Six upright walls close the gaps between the arms of a spraying drone's hub and keep drift off the wiring. Sizes run from the wall's vertical centreline, seen from outside.
- It stands between two level plates, each 3 mm thick, whose facing sides are 70 mm apart.
- Each plate has two slots for it, centred 32 mm left and right. They are 2.3 mm wide and 16.3 mm long over their round ends.
- Nothing may stand proud of the plates' outer faces.
- On the left, a metal clamp begins at 53.7 mm.
- On the right, a soft foam strip begins at about 46 mm, with metal behind it at 51.4 mm. The wall should press 1 to 3 mm into the foam.
- It must come out once the upper plate is lifted.
- Bare 50 V terminals are near, and the air is damp.
- 1,800 are needed a year.

The wall carries almost no load but stands near live terminals, so I choose 2 mm phenolic laminate, which insulates. Its flat outline is routed and needs no die.

Two tabs at the top and two at the bottom, each 14 mm wide, drop into the plates' slots and hold the wall without screws. Over the tabs it is 75.7 mm high, against 76 mm across the plates, so nothing stands proud. The body is 69.7 mm high.

The room is uneven, so the 101.5 mm body sits 2.75 mm to the left. It ends at 53.5 mm on that side, just clear of the clamp. On the right it ends at 48 mm, about 2 mm into the foam.

A round cutter leaves a radius in an inside corner, which would hold the shoulders off the plates. A 3 mm relief beside each tab's root removes it.

The part in OpenSCAD (millimetres):

```openscad
// Side panel.

$fn = 96;

PLATE = 3;
HUB_GAP = 70;
PANEL_W = 101.5;
PANEL_T = 2;
PANEL_SHIFT = -2.75;
TAB_W = 14;
TAB_X = 32;
TAB_PLAY = 0.3;

module corners(size) {
    for (a = [-1, 1], b = [-1, 1])
        translate([a * size[0] / 2, b * size[1] / 2])
            children();
}

module panel() {
    linear_extrude(PANEL_T)
        difference() {
            union() {
                translate([PANEL_SHIFT, 0])
                    square([PANEL_W, HUB_GAP - TAB_PLAY], center = true);
                for (x = [TAB_X, -TAB_X])
                    translate([x, 0])
                        square([TAB_W, HUB_GAP + 2 * PLATE - TAB_PLAY], center = true);
            }
            // relief at the tabs' roots
            for (x = [TAB_X - (TAB_W + PLATE) / 2, TAB_X + (TAB_W + PLATE) / 2])
                corners([2 * x, HUB_GAP - TAB_PLAY])
                    circle(PLATE / 2);
        }
}

panel();
```
